On a motor shaft that turns at 6,000 rpm, an oval cam carries a thin flexible ball bearing, which must not creep forward off the cam. Taking the cam's front face as zero, a 10 x 15 x 4 mm ball bearing begins 1.5 mm ahead, with an inner ring 11.6 mm across; its outer ring and the holder round it turn the other way. The cam is 14.7 by 14.3 mm, the flexible bearing's inner ring reaches out to 16 mm with the balls beyond it, and the shaft is 10.01 mm, widening from 0.1 mm ahead of the cam; the piece that fills this gap passes on 23 N of bearing preload, in grease, and 3,000 are made a year.

This is a stepped spacer, 1.5 mm long. Free-cutting steel 11SMnPb30 is ample for 23 N, and the piece comes off the bar complete in one holding, then is tumbled.

At the cam it is a flange 0.8 mm thick and 15.4 mm across. Less its 0.1 mm chamfer, that overlaps the flexible bearing's inner ring by 0.25 mm on the cam's long axis and 0.45 mm on the short one. The flange ends 0.3 mm inside the ring's edge, clear of the balls.

Towards the ball bearing it narrows to 11.4 mm. It therefore presses on the inner ring alone, and the flange stays 0.7 mm from the parts that turn the other way.

The bore is 10.1 mm, a free fit on the shaft. A 0.3 mm chamfer at the cam's end clears the place where the shaft widens, so the flange sits flat on the cam.

The part in FreeCAD (millimetres):

```python
"""Cam retainer, turned about z, which points to the rear.

The cam's front face lies at z = 17.5, and the ball bearing begins ahead of z = 16.
"""

import math
import FreeCAD as App
import Part
from FreeCAD import Vector

EDGE = 0.3  # lead-in chamfer
CAM_Z = 17.5
BEARING_W = 4
FRONT_BEARING_Z = 12
SHOULDER_D = 11.4
RETAINER_BORE, RETAINER_D, RETAINER_T = 10.1, 15.4, 0.8  # keeps the flexible bearing from creeping forward off the cam
RETAINER_SECTION = [
    (RETAINER_BORE, FRONT_BEARING_Z + BEARING_W), (SHOULDER_D, FRONT_BEARING_Z + BEARING_W), (SHOULDER_D, CAM_Z - RETAINER_T),
    (RETAINER_D, CAM_Z - RETAINER_T), (RETAINER_D, CAM_Z, 0.1), (RETAINER_BORE, CAM_Z, EDGE)]


def chamfered(corners):
    """The points of a closed turned section, with its chamfers worked out."""
    points = []
    for k, (d, z, *chamfer_size) in enumerate(corners):
        if not chamfer_size:
            points.append((d, z))
            continue
        for other_d, other_z, *_ in (corners[k - 1], corners[(k + 1) % len(corners)]):
            share = chamfer_size[0] / math.hypot((other_d - d) / 2, other_z - z)
            points.append((d + share * (other_d - d), z + share * (other_z - z)))
    return points


def half_section(corners):
    points = [Vector(d / 2, 0, z) for d, z in chamfered(corners)]
    return Part.Face(Part.makePolygon(points + points[:1]))


retainer = half_section(RETAINER_SECTION).revolve(Vector(0, 0, 0), Vector(0, 0, 1), 360)

result = retainer
Part.show(result)
```
